Under the steel deck of a centrifuge, a lock and a switch must meet a wire loop that hangs from the lid.

Datum: deck underside (z); the loop's centre (x) and plane (y), in mm.

- Loop: 4 mm wire, 24 wide, lowest point at z -26.
- Lock: solenoid 23 × 23 × 36, with a 6 × 12 bolt that must cross the loop at x 0, z -14.9. Its front face belongs at y -7.2, with two M3 threads at x ±8.
- Switch: 10.3 thick, centred on the loop's plane. M3 screws pass through it at x -44.6, z -30.9 and x -22.4, z -41.2.
- A 100 N pull on the lid's handle puts 124 N upwards on the bolt.
- Lock and switch must keep their places to each other for life.
- 300 a year.

Both devices work on the same loop, so one flat wall should carry both, with only the sheet between them. The solenoid bolts to one face, and its bolt passes through a 7 × 13 mm slot. The switch sits on the other face, which puts its lever in the loop's plane without a spacer.

The part is an angle in 2 mm DC01 with one bend, 66 mm long. Its 22 mm top leg lies flat under the deck and is welded there. A pull on the locked lid pushes this leg against the deck, so the welds carry only the small tilting moment. The wall reaches 48 mm down, far enough for the lower switch screw. The fold's inner radius is 1 mm and ends 0.4 mm above the solenoid's top. A 2 mm radius would end 0.6 mm below it and hold the solenoid's square edge 0.1 mm off the wall. DC01 takes the tighter fold without cracking, but it has to be pressed home in the die with a 1 mm punch: bent in air over the usual 12 mm die, it would come out at about 2 mm.

Laser cutting places slot and holes in one setting, which fixes lock and switch to each other. The switch holes are 4.2 mm for press nuts, since the far side is hard to reach once the top is on.

The part in FreeCAD (millimetres):

```python
"""Latch bracket.

z = 0 is the floor under the machine's feet, and DECK is the deck's upper face.
The brief's datum (deck underside, loop's centre and plane) is at x 108, y 358, z 273.
"""

import math
import FreeCAD as App
import Part
from FreeCAD import Vector

T = 2
FOLD_R = 1  # inside radius, pressed home in the die; it ends above the lock's square top edge
BASE = 15  # height of the feet
DECK = BASE + 260
STRIKE_X = 108
STRIKE_Y = 358
STRIKE_R = 10
STRIKE_Z = DECK - 16
STRIKE_D = 4
TONGUE = (6, 12)
LATCH_PLAY = 0.5
LEVER_HINGE = Vector(-11.5, 8.2, 5.15)
LEVER_REACH = 45
CLINCH_HOLE = {3: 4.2, 4: 5.4, 5: 6.4}
RIGHT = Vector(0, -1, 0)
LEFT = Vector(0, 1, 0)

LATCH_Y = STRIKE_Y - 5.15  # face of the latch bracket that carries the lid switch
BOLT_Z = STRIKE_Z - math.sqrt((STRIKE_R - STRIKE_D / 2) ** 2 - (TONGUE[0] / 2) ** 2) + LATCH_PLAY + TONGUE[1] / 2
LOCK = Vector(STRIKE_X, LATCH_Y - T, BOLT_Z)
SWITCH = Vector(STRIKE_X - LEVER_REACH - LEVER_HINGE.x, LATCH_Y + 10.3, STRIKE_Z - STRIKE_R - STRIKE_D / 2 - 10)
LOCK_HOLES = [LOCK + Vector(s * 8, 0, 0) for s in (-1, 1)]
SWITCH_SCREWS = [SWITCH + Vector(s * 11.1, 0, -s * 5.15) for s in (-1, 1)]


def holes(places, d, depth, way):
    return [Part.makeCylinder(d / 2, depth, p, way) for p in places]


def strip(start, corner, end, t, radius):
    """Section of sheet with one square fold about its middle line; the radius is the inside one."""
    u = (start - corner).normalize()
    v = (end - corner).normalize()
    centre = corner + (u + v) * (radius + t / 2)
    middle = (u + v).normalize()

    def bend(r):
        return Part.Arc(centre - v * r, centre - middle * r, centre - u * r).toShape()

    outside = [start - v * (t / 2), centre - v * (radius + t), centre - u * (radius + t), end - u * (t / 2)]
    inside = [start + v * (t / 2), centre - v * radius, centre - u * radius, end + u * (t / 2)]
    return Part.Face(Part.Wire([
        Part.makeLine(outside[0], outside[1]),
        bend(radius + t),
        Part.makeLine(outside[2], outside[3]),
        Part.makeLine(outside[3], inside[3]),
        Part.makeLine(inside[3], inside[2]),
        bend(radius),
        Part.makeLine(inside[1], inside[0]),
        Part.makeLine(inside[0], outside[0]),
    ]))


x = STRIKE_X - 50
section = strip(
    Vector(x, LATCH_Y - 22, DECK - 1.5 * T),
    Vector(x, LATCH_Y - T / 2, DECK - 1.5 * T),
    Vector(x, LATCH_Y - T / 2, DECK - 50),
    T,
    FOLD_R,
)
bracket = section.extrude(Vector(66, 0, 0))

length, width = TONGUE[0] + 1, TONGUE[1] + 1
window = Part.makeBox(length, T, width, LOCK - Vector(length / 2, 0, width / 2))
bracket = bracket.cut(
    [window]
    + holes(LOCK_HOLES, 3.4, T, LEFT)
    + holes(SWITCH_SCREWS, CLINCH_HOLE[3], 10.3 + T, RIGHT)
)

result = bracket
Part.show(result)
```
